- A magnetic-fluid seal keeps air out of a vacuum chamber round a turning shaft. It is a glued stack of ring magnets and pole rings. This part closes the stack at each end, centres it in its housing and seals it there.
- Shaft: 57 mm across, magnetic, ground. Fluid must bridge a gap of 0.07 mm a side.
- The seal needs twelve rings of fluid in all. Three middle poles hold two each; the two end ones share the rest equally.
- Housing: 74 mm ground bore. Each end pole carries an O-ring of 70 mm bore and 2 mm cord, to be squeezed by 20%.
- Inner face: glued to a magnet, 73.5 x 60 x 3 mm.
- Outer face: rests on a housing lip of 71.5 mm bore, or on a spacer of 71 mm bore.
- Height in the stack: 6 mm, held within 0.025 mm, as it sets the seal's end play.
- One bar across the whole seal; up to 80 °C; traces of etch gas at the upper end.
- 300 a year, two for each robot.

Each end pole has to lead the magnets' field to the shaft and hold three of the twelve fluid rings.

- **Three tips, each 1 mm wide.** Two grooves, 1.5 mm wide and 1 mm deep, divide the bore. The field gathers at the tips and holds a ring of fluid at each. Shared evenly, one bar over twelve rings is 0.083 bar a ring.
- **Bore 57.14 mm, outside 73.99 mm, both ground.** The outside slides in the housing with 0.01 mm of play and so centres the whole stack. An error between the two diameters would come straight off the 0.07 mm gap.
- **O-ring groove, 2.7 mm wide, with a 70.8 mm floor.** It leaves 1.6 mm for the 2 mm cord, which is the 20% squeeze. The O-ring is stretched on slightly, so it stays put as the seal slides in. Walls of 1.65 mm remain on both sides.
- **430 stainless.** It carries the field as 304 can't, and resists the etch gas.

Turned, grooved and parted from hollow bar, faced to length, ground and passivated.

The model, in CadQuery:

```python
"""Outer end pole."""

import cadquery as cq

SLIDE = 0.01
NIP = 0.3  # chamfer on the outer edges
RING_GROOVE_W = 1.35
# the air holds the seal up against a lip of its housing; no bearing load passes through it
OUTER_SEAL_LAND = 57
OUTER_SEAL_OD = 74
SEAL_GROOVE_DEPTH = 1.6
POLE_END_T = 6
POLE_GAP = 0.07
POLE_GROOVE = (1.5, 1)
SEAL_CORD = 2

d = OUTER_SEAL_OD - SLIDE
thickness = POLE_END_T
tips = 3

bore, (width, depth) = OUTER_SEAL_LAND + 2 * POLE_GAP, POLE_GROOVE
ring = (
    cq.Workplane("XY")
    .circle(d / 2)
    .extrude(thickness)
    .edges("%CIRCLE")
    .chamfer(NIP)
    .faces(">Z")
    .workplane()
    .hole(bore)
)

for k in range(1, tips):
    groove = (
        cq.Workplane("XY", origin=(0, 0, k * (thickness + width) / tips))
        .circle(bore / 2 + depth)
        .extrude(-width)
    )
    ring = ring.cut(groove)

seal_groove = (
    cq.Workplane("XZ")
    .moveTo(OUTER_SEAL_OD / 2, thickness / 2)
    .rect(2 * SEAL_GROOVE_DEPTH, RING_GROOVE_W * SEAL_CORD)
    .revolve(360, (0, 0, 0), (0, 1, 0))
)
ring = ring.cut(seal_groove)

result = ring
```
